The side brush of a robot vacuum is turned by the last gear of a flat gearbox. This part is that gear, and also the shaft the brush sits on.

Datum: the outer face of the gearbox cover; distances in mm.

- Cover bore: 7 across, from 0 to 2.1 inside. Blind bore opposite: 3.75 across, from 10.2 to 13.8 inside.
- Driving pinion: module 0.8, 12 teeth, 20°, shifted +0.3, at 16.8 from the axis, 2.0 to 6.6 inside. Reduction 2.5:1.
- The wheel beside that pinion passes 3.2 from this axis, 6.6 to 9.8 inside.
- Room for teeth: 26 across.
- Brush hub: soft rubber, from 1 outside, with a socket 4.6 square and 7.2 deep. It must pull off by hand.
- Torque 0.04 N·m, peak 0.15 N·m, 167 rpm; side knocks of 20 N on the hub.
- 300,000 a year.

Gear, shaft and brush seat become one acetal moulding, which slides in plain plastic bores without bearings. With 30 teeth, 4 mm wide, the peak tooth force is only 0.15 / 0.012 = 12.5 N.

The shaft differs on its two sides. Toward the brush it is 6.8 mm across, because it takes the knocks. Inward it must pass the neighbouring wheel, 3.2 mm from the axis, so it shrinks to a 3.6 mm journal, with 1.4 mm to spare.

Outside the cover it ends in a 4.8 mm square, 7 mm long. The rubber socket stretches 0.2 mm over it: enough to hold the brush, and still easy to pull off.

A 2.4 mm hole runs up the thick side of the shaft, and a ring-shaped recess thins the gear's web to 2.2 mm. Walls stay between 1.1 and 2.8 mm there, which avoids sink marks and keeps the teeth round.

CAD program (CadQuery, mm):

```python
"""Brush gear. z = 0 is the gear's inner face, 6.2 inside the cover's outer face; z points outward, to the brush."""

import math
import cadquery as cq

DRAFT = 0.6
BACKLASH = 0.1  # of a module, off each gear
BRUSH_STAGE = (0.8, 12, 30)
SHIFT = 0.3
PLANES = (2.2, 5.4, 9)  # where each stage begins, from the motor's face
CASE_FLOOR = 1.8
CASE_DEPTH = 15.2


def polar(radius, angle):
    return (radius * math.cos(math.radians(angle)), radius * math.sin(math.radians(angle)))


def teeth(module, count, shift=0):
    """Involute spur teeth, 20 degrees, with backlash for moulded gears; one tooth points along x."""
    pitch, pressure = module * count / 2, math.radians(20)
    base, tip, root = pitch * math.cos(pressure), pitch + module * (1 + shift), pitch - module * (1.25 - shift)
    involute = lambda angle: math.tan(angle) - angle
    thick = module * (math.pi / 2 + 2 * shift * math.tan(pressure) - BACKLASH)
    half = lambda r: math.degrees(thick / (2 * pitch) + involute(pressure) - involute(math.acos(min(base / r, 1))))
    flank = (root, (max(root, base) + tip) / 2, tip)
    outline = cq.Workplane("XY").moveTo(*polar(root, -half(root)))
    for k in range(count):
        middle = 360 * k / count
        rise, fall = ([polar(r, middle + side * half(r)) for r in flank] for side in (-1, 1))
        outline = (
            outline.threePointArc(rise[1], rise[2])
            .lineTo(*fall[2])
            .threePointArc(fall[1], fall[0])
            .lineTo(*polar(root, middle + 360 / count - half(root)))
        )
    return outline.close()


BOSS_TOP = CASE_DEPTH + 1 - PLANES[2]
TOP = CASE_DEPTH + 8 - PLANES[2]

gear = teeth(BRUSH_STAGE[0], BRUSH_STAGE[2], -SHIFT).extrude(4)

# ring-shaped recess in the inner face
recess = (
    cq.Workplane("XY")
    .circle(18 / 2)
    .extrude(1.8, taper=5)
    .cut(cq.Workplane("XY").circle(7.5 / 2).extrude(1.8, taper=-5))
)

# pivot, towards the case floor
pivot = cq.Workplane("YX").circle(3.6 / 2).extrude(PLANES[2] - CASE_FLOOR, taper=DRAFT)

# round boss and the square that carries the brush
boss = cq.Workplane("XY", origin=(0, 0, 4)).circle(6.8 / 2).extrude(BOSS_TOP - 4, taper=DRAFT)
square = (
    cq.Workplane("XY", origin=(0, 0, BOSS_TOP))
    .placeSketch(cq.Sketch().rect(4.8, 4.8).vertices().fillet(0.5))
    .extrude(TOP - BOSS_TOP, taper=DRAFT)
)

# screw hole, from the top down to z = 1
bore = cq.Workplane("YX", origin=(0, 0, TOP)).circle(2.4 / 2).extrude(TOP - 1, taper=DRAFT)

result = gear.cut(recess).union(pivot).union(boss).union(square).cut(bore)
```
